We need the rear wall of a forklift's battery bay. It keeps a 1,165 kg battery off the hydraulic unit behind it.

Datum: x from the load axle (negative toward the nose), y from the centreline, z from the floor.

- The face toward the battery lies at x = -495. A pump motor behind, on rubber mounts, begins at x = -465.
- The wall stands on a floor plate whose top is z = 135, between side plates with inner faces at y = ±542.
- A battery guide joins the front face at z = 250 to 270.
- A sensor with two M6 ears sits on the same face, at y = -515, z = 640 and 710.
- An oil filter behind the wall hangs down to z = 770. It is serviced through a side opening that starts at z = 760.

In a hard stop the battery pushes on the guide with 6 kN. Indoor use, 100 a year.

The push comes in low, 125 mm above the floor plate, so the wall can be a plain plate welded along its foot and both ends. I laser cut it from 20 mm S355, 1,084 wide and 625 high.

Even if the foot weld takes everything, the stress is 6,000 x 125 / (1,084 x 20² / 6) = 10 MPa. Strength would allow a thinner plate. At 20 mm the wall weighs about 106 kg behind the load axle, where a counterbalanced truck wants mass, and the sensor's M6 threads can be tapped straight into it without nuts behind.

The top edge stops at z = 760, level with the side opening and 10 mm under the filter, so the filter can be reached. There are no other holes. The 20 mm ends at x = -475 and leaves 10 mm to the pump motor.

The part in build123d (millimetres):

```python
"""Bay wall, drawn lying flat: x here is the brief's y, y is its z, and z runs from the battery's side (the brief's x = -495) toward the pump motor."""

from functools import cache
from build123d import *

HALF, SIDE_T = 562, 20
INSIDE = HALF - SIDE_T
FLOOR_Z = 135
WALL_T = 20
BAY_WALL_Z = 760
CUT = Mode.SUBTRACT


def outline(*corners, mode=Mode.ADD):
    """A closed outline; a corner (x, y, r) is rounded."""
    face = Face(Wire.make_polygon([c[:2] for c in corners]))
    for c in corners:
        if len(c) > 2 and c[2]:
            face = face.fillet_2d(c[2], [face.vertices().sort_by_distance((*c[:2], 0))[0]])
    add(face if face.normal_at().Z > 0 else -face, mode=mode)


def frame(x0, x1, y0, y1, r=0, mode=Mode.ADD):
    outline((x0, y0, r), (x1, y0, r), (x1, y1, r), (x0, y1, r), mode=mode)


def holes(points, d):
    with Locations(*points):
        Circle(d / 2, mode=CUT)


BATTERY_SENSOR = (-515, 675)
SWITCH_SCREWS = [(BATTERY_SENSOR[0], BATTERY_SENSOR[1] + step) for step in (-35, 35)]


@cache
def make_bay_wall():
    with BuildPart() as part:
        with BuildSketch():
            frame(-INSIDE, INSIDE, FLOOR_Z, BAY_WALL_Z)
            holes(SWITCH_SCREWS, 6)
        extrude(amount=WALL_T)
    return part.part


result = make_bay_wall()
```
